Two camera housings hang on the ends of one tilting shaft, one at each side of a robot's head. This part joins a housing to its shaft end, from inside the housing.

- Shaft: 18 mm in diameter, reaching 10 mm past the inner face of the housing's wall. A flat, 8 mm from the axis and 7 mm long, is centred 5 mm from the shaft's end.
- Wall: 3 mm thick, with an 18.2 mm hole for the shaft and three 3.4 mm holes on a 31 mm circle. With the cameras level, one of the three is straight above the shaft in the left housing, and straight below it in the right one. Screws come from outside.
- Depth to the camera inside: 17 mm.
- Torque: up to 4 N m, if a housing is held while the tilt motor drives.
- Rain must not creep in along the shaft.
- A housing must come off with hand tools, through its open end.
- 400 a year.

The joint has to centre, drive and seal within 17 mm, so I use a plain ring: 40 mm outside, 10 mm long, turned from 6061 and then drilled.

The 18.03 mm bore slides on the shaft with almost no play. Halfway along, a radial M4 thread takes a set screw that bears on the shaft's flat. It is reached through the housing's open end, and loosening it frees the camera.

Three M3 threads on the 31 mm circle hold the ring to the wall. At 4 N m each carries 4,000 / 15.5 / 3 = 86 N, which is light work.

For the seal, the face toward the wall has a recess 20.4 mm across and 2 mm deep. It leaves 1.2 mm round the shaft for an O-ring 1.5 mm thick, which is squeezed by a fifth. The O-ring does not seal the hub to the wall, so sealant goes between those two and under the heads of the three screws. At 7 mm long, the shaft's flat starts 1.5 mm from the wall and so runs 0.5 mm under the recess, where the O-ring could leak. I therefore ask the shaft's designer to shorten it to 5 mm about the same centre: it then ends 0.5 mm clear of the recess and still takes the M4 screw. I also ask for its edges to be broken, as the O-ring slides over them. The ring below suits that shorter flat, with its M4 thread over the middle. Chamfers of 0.4 mm ease assembly. The radial thread lies 30 degrees from one of the M3 threads, so the ring has a hand. Both cameras can still use it, with the set screw to the front, because the holes in one wall are turned half round from those in the other.

CAD program (CadQuery, mm):

```python
"""Camera hub. The face at z = 10 lies on the housing's wall, and -y points to the open end that the set screw is reached through."""

import cadquery as cq

CAM_HUB_PCD = 31
TILT_END = 18
CAM_HUB_BORE, CAM_HUB_RECESS = TILT_END + 0.03, TILT_END + 2.4


def ring(bore, d, length, edge=0):
    part = cq.Workplane("XY").circle(d / 2).circle(bore / 2).extrude(length)
    if edge:
        part = part.edges("%CIRCLE").chamfer(edge)
    return part


def make_camera_hub():
    set_screw = cq.Workplane("XZ", origin=(0, 0, 5)).circle(4 / 2).extrude(21)
    return (
        ring(CAM_HUB_BORE, 40, 10, 0.4)
        .faces(">Z")
        .workplane(origin=(0, 0, 10))
        .circle(CAM_HUB_RECESS / 2)
        .cutBlind(-2)
        .polarArray(CAM_HUB_PCD / 2, 0, 360, 3)
        .hole(3)
        .cut(set_screw)
    )


result = make_camera_hub()
```
